Behind this panel lie a field robot's fuses and control box, so a fitter opens it often, standing behind the machine. Positions in mm: x back from the nose, y from the centreline, z up from the ground.
- Top fixing: a shell tube with its rear face at x 1607.7 and M5 threads at z 1332.8, y 0, ±300 and ±600.
- Bottom fixing: a frame tube with its rear face at x 1513.4 and M5 threads at z 856.8, y ±320.
- Behind that tube, other frame tubes, 51 square, stand out at y 0 and ±455, up to z 882. Cables to the axle pass over it near the centreline, up to about z 910. Stay clear of both.
- Shell and frame may sit up to 2 mm off in height.
- The side skins end at x 1610 down to z 1175, then curve forwards on a radius of 390. Follow them.
- The body is 1,580 wide and its top is at z 1350, with top corners of radius 120. The inner faces of its skins lie 4.5 further in, and the panel fits between them.
- A rocking axle lies below: stay above z 870, or above z 820 within 400 of the centreline.
- An emergency stop button for a 22 mm hole goes at y −520, z 1255.
- Rain and mud; 20 a year.

One sheet closes the whole tail, so the fitter undoes seven screws that all face him. It is 1.52 mm 5052-H32, laser cut, rolled, folded, brushed and painted.

The upper part stands flat against the shell tube. Below z 1175 it rolls forwards on an outside radius of 390 mm, like the side skins, until it leans 36° from upright. A fold then turns it upright against the frame tube.

Only two tabs, each 120 mm wide, go on past that fold. Elsewhere the sheet ends at about z 923, well above the rocking axle; the tabs end at z 845, nearer the middle, where the axle rises less.

The tabs' holes are slots with 2 mm of travel up and down, which takes up the height error between shell and frame. The outline is 1,566 mm wide with 113 mm corners and its top at z 1343, 7 mm inside the body at the top and sides. The skins take up 4.5 mm of that, which leaves 2.5 mm at each edge. An outline 5 mm inside the body would leave only 0.5 mm, less than a bent and welded shell tube can be held to. A 22.3 mm hole takes the stop button.

The model, in OpenSCAD:

```openscad
// Tail panel. The service hatch: all its screws face astern, and the power box lies just inside.

$fn = 96;

SHEET = 1.52;
PLATE_T = 9.53;
ROOF = 1350;
HALF = 790;
SHOULDER_R = 120;
TAIL_R = 390;
SHELL_T = 3;
TAIL_Z = 1175;
SKIN = SHELL_T + SHEET;
TAIL_SCREW_YS = [-600, -300, 0, 300, 600];
TAIL_TAB_Y = 320;
TAIL_TAB_W = 120;
TAIL_SWEEP = 36;
TAIL_STOP = [-520, 1255];
TAIL_INSET = 7;  // of the outline from the body's outside: the skins, and 2.5 of room
FRONT_TOP = 721;
HEAD_GAP = 12;
HEAD_FACE = HEAD_GAP + PLATE_T;
BEAM_H = 88.9;
RAIL = 50.8;
RAIL_Z = FRONT_TOP + HEAD_FACE + BEAM_H + RAIL / 2;
CROSS_X = 1488;
CAGE = 25.4;
HOOP_PITCH = 300;
HOOP_XS = [for (k = [0:4]) 395 + HOOP_PITCH * k];
eps = 0.1;

back = HOOP_XS[4] + CAGE / 2 + SHEET;
lip = CROSS_X + RAIL / 2 + SHEET;
knee = TAIL_Z - TAIL_R * tan(TAIL_SWEEP / 2);
crease = knee - (back - lip) / tan(TAIL_SWEEP);

function arc(centre, r, from, to, steps) =
    [for (i = [0:steps]) let (a = from + (to - from) * i / steps) centre + r * [cos(a), sin(a)]];

// Sketch in (y, z), growing toward +x.
module at_x(x) {
    translate([x, 0, 0]) rotate([90, 0, 90]) children();
}

// Holes through the sheet whose outer face is at x.
module holes(x, points, d) {
    at_x(x)
        for (p = points)
            translate([p[0], p[1], -SHEET - eps])
                cylinder(d = d, h = SHEET + 2 * eps);
}

// Upright slots through the sheet whose outer face is at x.
module slots(x, points, d, travel) {
    at_x(x)
        for (p = points)
            translate([p[0], p[1], -SHEET - eps])
                linear_extrude(SHEET + 2 * eps)
                    hull()
                        for (t = travel) translate([0, t]) circle(d = d);
}

// Section of the bent sheet, in (x, z).
module section() {
    low = [lip + SHEET, crease - SHEET * tan(TAIL_SWEEP / 2)];
    high = [back - TAIL_R, TAIL_Z];
    polygon(concat(
        [[lip, RAIL_Z - 12]],
        arc(low, SHEET, 180, 180 - TAIL_SWEEP, 12),
        arc(high, TAIL_R, -TAIL_SWEEP, 0, 48),
        [[back, ROOF], [back - SHEET, ROOF]],
        arc(high, TAIL_R - SHEET, 0, -TAIL_SWEEP, 48),
        arc(low, 2 * SHEET, 180 - TAIL_SWEEP, 180, 12),
        [[lip - SHEET, RAIL_Z - 12]]
    ));
}

// Rectangle with round corners.
module pad(a, b, r) {
    offset(r = r, $fn = 360) square([a - 2 * r, b - 2 * r], center = true);
}

module hem() {
    translate([lip, 0, crease]) rotate([0, TAIL_SWEEP, 0])
        translate([0, 0, 6 - 120])
            linear_extrude(120)
                difference() {  // only two tabs go on down to the cross member
                    square([200, 2 * HALF], center = true);
                    for (s = [-1, 1])
                        translate([0, s * TAIL_TAB_Y])
                            square([200 + 2 * eps, TAIL_TAB_W], center = true);
                }
}

difference() {
    intersection() {
        rotate([90, 0, 0]) linear_extrude(2 * HALF, center = true) section();
        at_x(lip - 5)
            linear_extrude(200)
                translate([0, ROOF - TAIL_INSET - HALF])
                    pad(2 * (HALF - TAIL_INSET), 2 * HALF, SHOULDER_R - TAIL_INSET);
    }
    hem();
    holes(back, [for (y = TAIL_SCREW_YS) [y, ROOF - SKIN - CAGE / 2]], 6);
    holes(back, [TAIL_STOP], 22.3);
    slots(lip, [for (s = [-1, 1]) [s * TAIL_TAB_Y, RAIL_Z]], 6, [-2, 2]);
}
```
